A gauge tube of stainless steel, 9 mm outside with a 5 mm bore, ends in a plug that opens a self-closing valve on an SF6 tank. From the valve's mouth, the bore is 10 mm for 14 mm, flared over the first 1.2 mm, and the poppet's 3 mm stem stands at 10.5 mm and must be pushed 2 mm further against 25 N; the valve's hexagon begins 12 mm behind the mouth, and the M16 x 1.5 union nut has a 14.5 mm core, a lip 4 mm thick with a 12.2 mm hole, and reaches 14 mm beyond that lip. Gas at up to 1.2 bar must reach the gauge, and none may escape while the nut is unscrewed, until the valve has shut; 600 a year are needed.

The plug has to push the stem and let gas past it at the same spot. Its 6 mm nose therefore ends in a closed face, 12.5 mm from the flange, which gives the 2 mm of lift. The gas enters by a 2 mm cross hole just behind that face. A 3 mm bore open at the tip would be plugged by the 3 mm stem.

One O-ring, 6.9 x 1.8 mm, sits in a groove 7.1 mm across and is squeezed by 19% in the valve's bore. It lies 5.5 mm in, so after 2 mm of unscrewing, when the valve shuts, it is still past the flared mouth.

The flange is 14 mm, which passes the nut's thread. It is 3 mm thick; under 2 mm, the nut would meet the valve's hexagon before it clamped.

The 12 mm tail passes the nut's hole and has a socket, 9.1 x 5 mm, in which the tube is silver-brazed. Stainless 304 matches the tube and needs no plating after brazing. The part is turned and drilled from bar.

CAD program (CadQuery, mm):

```python
"""Nipple. Its flange bears on the valve's mouth at z = 0; its nose holds the poppet open."""

from math import radians, tan
import cadquery as cq

BODY_L = 1250
FRONT_X = -BODY_L / 2
RUN_PLAY = 0.04
VALVE_END_L = 12
VALVE_HEX_L = 5
VALVE_MOUTH_X = FRONT_X - VALVE_HEX_L - VALVE_END_L
VALVE_BORE, VALVE_SEAT_X = 10, -624
LIFT = 2
STEM_L = 7.5
POPPET_X = VALVE_SEAT_X + LIFT
NIPPLE_TAIL_D, NIPPLE_TAIL_L = 12, 5
NIPPLE_FLANGE_D, NIPPLE_FLANGE_T = 14, 3
NIPPLE_SPIGOT_L, NOSE_D, GAS_BORE = 8, 6, 3
NIPPLE_SEAL_AT = 5.5
NIPPLE_GROOVE = (7.1, 2.4)
NIPPLE_PORT_D, NIPPLE_PORT_AT, NIPPLE_DRILLED_TO = 2, 10, 10.5
TUBE_D = 9
TUBE_SOCKET = 5
BRAZE_GAP = 0.1
DRILL_POINT = 118  # degrees


def turned(*points):
    """A round piece from its half section, as (radius, z), revolved about Z."""
    return cq.Workplane("XZ").polyline(points).close().revolve(360, (0, 0, 0), (0, 1, 0))


def drill_tip(d):
    return d / 2 / tan(radians(DRILL_POINT / 2))


tail, flange, spigot, nose = NIPPLE_TAIL_D / 2, NIPPLE_FLANGE_D / 2, VALVE_BORE / 2 - RUN_PLAY, NOSE_D / 2
start, tip = -NIPPLE_FLANGE_T - NIPPLE_TAIL_L, POPPET_X - STEM_L - VALVE_MOUTH_X

body = turned((0, start), (tail, start), (tail, -NIPPLE_FLANGE_T), (flange, -NIPPLE_FLANGE_T), (flange, 0), (spigot, 0),
              (spigot, NIPPLE_SPIGOT_L - 0.5), (spigot - 0.5, NIPPLE_SPIGOT_L), (nose, NIPPLE_SPIGOT_L), (nose, tip), (0, tip))

groove = (
    cq.Workplane("XY", origin=(0, 0, NIPPLE_SEAL_AT - NIPPLE_GROOVE[1] / 2))
    .circle(VALVE_BORE / 2)
    .circle(NIPPLE_GROOVE[0] / 2)
    .extrude(NIPPLE_GROOVE[1])
)
socket = cq.Workplane("XY", origin=(0, 0, start)).circle((TUBE_D + BRAZE_GAP) / 2).extrude(TUBE_SOCKET)
gas_bore = turned((0, start), (GAS_BORE / 2, start), (GAS_BORE / 2, NIPPLE_DRILLED_TO),
                  (0, NIPPLE_DRILLED_TO + drill_tip(GAS_BORE)))
port = cq.Workplane("XZ", origin=(0, 0, NIPPLE_PORT_AT)).circle(NIPPLE_PORT_D / 2).extrude(NOSE_D, both=True)

result = body.cut(groove).cut(socket).cut(gas_bore).cut(port)
```
